- Swings a flat mirror into or out of a beam, to choose between a spectrophotometer's two lamps.
- Datum: axis of a geared stepper's level shaft; z = 0 at its mounting face, z away from the motor.
- Shaft: 5 mm, with two flats 3 mm apart from z = 4 to 10 mm. The gears have some play.
- Mirror: 20 mm across, 2 mm thick, centred 80 mm from the shaft and level with it. It reflects towards the motor's side, with its face at z = 4 mm.
- Beam: round, level, 12.5 mm wide, 30° off the mirror's normal. It must pass freely once the mirror is raised.
- A fixed 3 mm pin, 24.5 mm below the shaft and reaching z = 12 mm, stops both ends.
- The lamp house's wall, 26 mm from the shaft, has a slot from z = 2 to 14 mm, open 38 mm below the shaft and 20 mm above. Inside, 53 mm is free above the shaft.
- Heat and ultraviolet from lamps of 30 and 20 W.
- 1,000 a year.

The mirror swings in its own plane, so play in the gears shifts it up or down but does not tilt the beam. The beam's mark on it is 12.5 / cos 30° = 14.4 mm wide and 12.5 mm high, which leaves (20 - 12.5) / 2 = 3.75 mm above and below for such a shift.

A swing of 20° moves the mirror by 2 x 80 x sin 10° = 27.8 mm. The raised arm then clears the beam by over 7 mm, and still passes the wall's slot.

The arm limits this swing itself. A curved slot, 4 mm wide, runs round the fixed pin, and its ends meet the pin 20° apart. The lobe that holds it leaves 3 mm of metal outside the slot.

It is laser-cut from 6 mm aluminium, which lamp heat and ultraviolet do not harm. The mirror's seat, the slot and the bore are finished in one set-up, so the stops agree with the mirror. The seat is 20.2 mm wide and 1 mm deep, to centre the glass for bonding. An M3 set screw through the 14 mm wide hub holds on the shaft's flat.

CAD program (CadQuery, mm):

```python
"""Mirror arm. Reaches through the lamp house's wall, and swings the switching mirror in its own plane.

The origin is on the shaft's axis, 5 mm out from the motor's mounting face; x points up, y to the lowered mirror and z away from the motor.
"""

from math import cos, degrees, radians, sin
import cadquery as cq


def polar(r, angle):
    return r * cos(radians(angle)), r * sin(radians(angle))


SEAT = 1
SEAT_PLAY = 0.2
SHAFT_D = 5
STOP_R = 24.5
STOP_D = 3
FLAG_L, FLAG_T, FLAG_D, FLAG_HUB, FLAG_SWING = 80, 6, 20, 14, 20


def swing_slot():
    """Its ends meet the stop pin."""
    spare = degrees(0.5 / STOP_R)
    start, end = 180 + spare, 180 + FLAG_SWING - spare
    middle = (start + end) / 2
    r = (STOP_D + 1) / 2
    start_x, start_y = polar(STOP_R, start)
    end_x, end_y = polar(STOP_R, end)
    start_dx, start_dy = polar(r, start - 90)
    end_dx, end_dy = polar(r, end + 90)
    return (
        cq.Workplane("XY")
        .moveTo(*polar(STOP_R + r, start))
        .threePointArc(polar(STOP_R + r, middle), polar(STOP_R + r, end))
        .threePointArc((end_x + end_dx, end_y + end_dy), polar(STOP_R - r, end))
        .threePointArc(polar(STOP_R - r, middle), polar(STOP_R - r, start))
        .threePointArc((start_x + start_dx, start_y + start_dy), polar(STOP_R + r, start))
        .close()
        .extrude(FLAG_T)
    )


a, b = polar(STOP_R + 5, 166), polar(STOP_R + 5, 194 + FLAG_SWING)
h, p = FLAG_HUB / 2, FLAG_D / 2 + 2

arm = (
    cq.Workplane("XY")
    .polyline([
        b, (h, -h), (h, FLAG_L - 2 * p), (p, FLAG_L - p / 2), (p, FLAG_L + p),
        (-p, FLAG_L + p), (-p, FLAG_L - p / 2), (-h, FLAG_L - 2 * p), (-h, a[1]), a,
    ])
    .threePointArc(polar(STOP_R + 5, 180 + FLAG_SWING / 2), b)
    .close()
    .extrude(FLAG_T)
    .edges("|Z")
    .fillet(4)
)

shaft = cq.Workplane("XY").circle(SHAFT_D / 2).extrude(FLAG_T)
seat = cq.Workplane("XY").center(0, FLAG_L).circle((FLAG_D + SEAT_PLAY) / 2).extrude(SEAT)
screw = cq.Workplane("YZ", origin=(0, 0, FLAG_T / 2)).circle(3 / 2).extrude(FLAG_HUB)

result = arm.cut(swing_slot()).cut(shaft).cut(seat).cut(screw)
```
